This rail ties two legs of a wheeled robot table together, 720 mm apart face to face, and the upper ones also carry the edge of the deck, where someone may lean with 1,000 N at mid-length. Each leg face is 60 mm wide with two lengthwise T-slots 15 mm either side of its centre, 8.2 mm wide at the mouth behind a 2.2 mm lip, and keys can reach through the leg; the edge deck board sits on top and is held by two M4 screws, 233 mm either side of mid-length and 3.75 mm outboard of the rail's centre line. Brackets and cross rails must fix anywhere along it with slot-8 nuts, self-adhesive cable clips 13 mm square must find a flat between the slots, and 200 rails are needed a year, all alike whether they sit high or low.

The rail has to fix to slotted legs and take slot nuts anywhere, so I use the same kind of section: 60 × 60 extruded 6063-T6 with two slots a face, sawn to 720 mm.

Leaning gives 1,000 × 720 / 4 = 180 N m. Counting only the 2.2 mm outer lips of the top and bottom faces, the section modulus is about 5,300 mm³, so the stress stays near 34 MPa.

The four core holes are 6.8 mm, which is already the tapping size for M8. Each end is tapped 20 mm deep with no drilling of its own. Two screws on a diagonal put their heads in the leg's two slots and stop the rail from twisting.

The two M4 holes for the deck board enter the solid rib between the slots, where 5.8 mm of metal takes the thread. All four rails get them, so there is one part to saw and stock.

The model, in CadQuery:

```python
"""Long rail. It runs along z from its middle; its top, under the deck board, looks along +y, and its outboard side along +x."""

import cadquery as cq

DECK_LENGTH, DECK_WIDTH = 840, 630
PLANKS = 12
PLANK_PITCH = DECK_WIDTH / PLANKS  # of the deck boards; the gaps between them take up 0.3 either way in a board's width
PROFILE, SLOT_OFFSET, CORE_HOLE, PROFILE_WEB = 60, 15, 6.8, 2
SLOT_MOUTH, SLOT_LIP, SLOT_WIDTH, SLOT_WALL, SLOT_DEPTH = 8.2, 2.2, 16.5, 4.9, 9  # slot 8 of the 30 series
LONG_RAIL = DECK_LENGTH - 2 * PROFILE
BASE_X = -218
PLANK_SCREW_X = SLOT_OFFSET - BASE_X
END_THREAD, END_THREAD_DEPTH = 8, 20  # tapped into the core holes
PLANK_THREAD, PLANK_THREAD_DEPTH = 4, 7.5  # opens into the hollow core


def quarter_turns(points):
    return [(u * c - v * s, u * s + v * c) for c, s in ((1, 0), (0, 1), (-1, 0), (0, -1)) for u, v in points]


def mirrored(half):
    return half + [(-u, v) for u, v in reversed(half)]


def slot_corners(middle, face):
    """A T-slot in a face that looks along +v, from right to left."""
    half = [(SLOT_MOUTH / 2, 0), (SLOT_MOUTH / 2, SLOT_LIP), (SLOT_WIDTH / 2, SLOT_LIP), (SLOT_WIDTH / 2, SLOT_WALL), (SLOT_MOUTH / 2, SLOT_DEPTH)]
    return [(middle + u, face - depth) for u, depth in mirrored(half)]


half, core = PROFILE / 2, 2 * SLOT_OFFSET + SLOT_DEPTH - PROFILE / 2
rib = SLOT_OFFSET - SLOT_WIDTH / 2 - PROFILE_WEB
length = LONG_RAIL

piece = (
    cq.Workplane("XY")
    .polyline(quarter_turns([(half, half), *slot_corners(SLOT_OFFSET, half), *slot_corners(-SLOT_OFFSET, half)]))
    .close()
    .polyline(quarter_turns([(core, core), *mirrored([(core, 20), (rib, 24.2)])]))
    .close()
    .rarray(2 * SLOT_OFFSET, 2 * SLOT_OFFSET, 2, 2)
    .circle(CORE_HOLE / 2)
    .extrude(length / 2, both=True)
    .edges("|Z and (>X or <X) and (>Y or <Y)")
    .fillet(2)
)

for end in (">Z", "<Z"):
    piece = (
        piece.faces(end)
        .workplane(origin=(0, 0, 0))
        .rarray(2 * SLOT_OFFSET, 2 * SLOT_OFFSET, 2, 2)
        .hole(END_THREAD, END_THREAD_DEPTH)
    )

plank_holes = (
    cq.Workplane("XZ", origin=(0, PROFILE / 2, 0))
    .pushPoints([((PROFILE - PLANK_PITCH) / 2, z * PLANK_SCREW_X) for z in (1, -1)])
    .circle(PLANK_THREAD / 2)
    .extrude(PLANK_THREAD_DEPTH)
)

result = piece.cut(plank_holes)
```
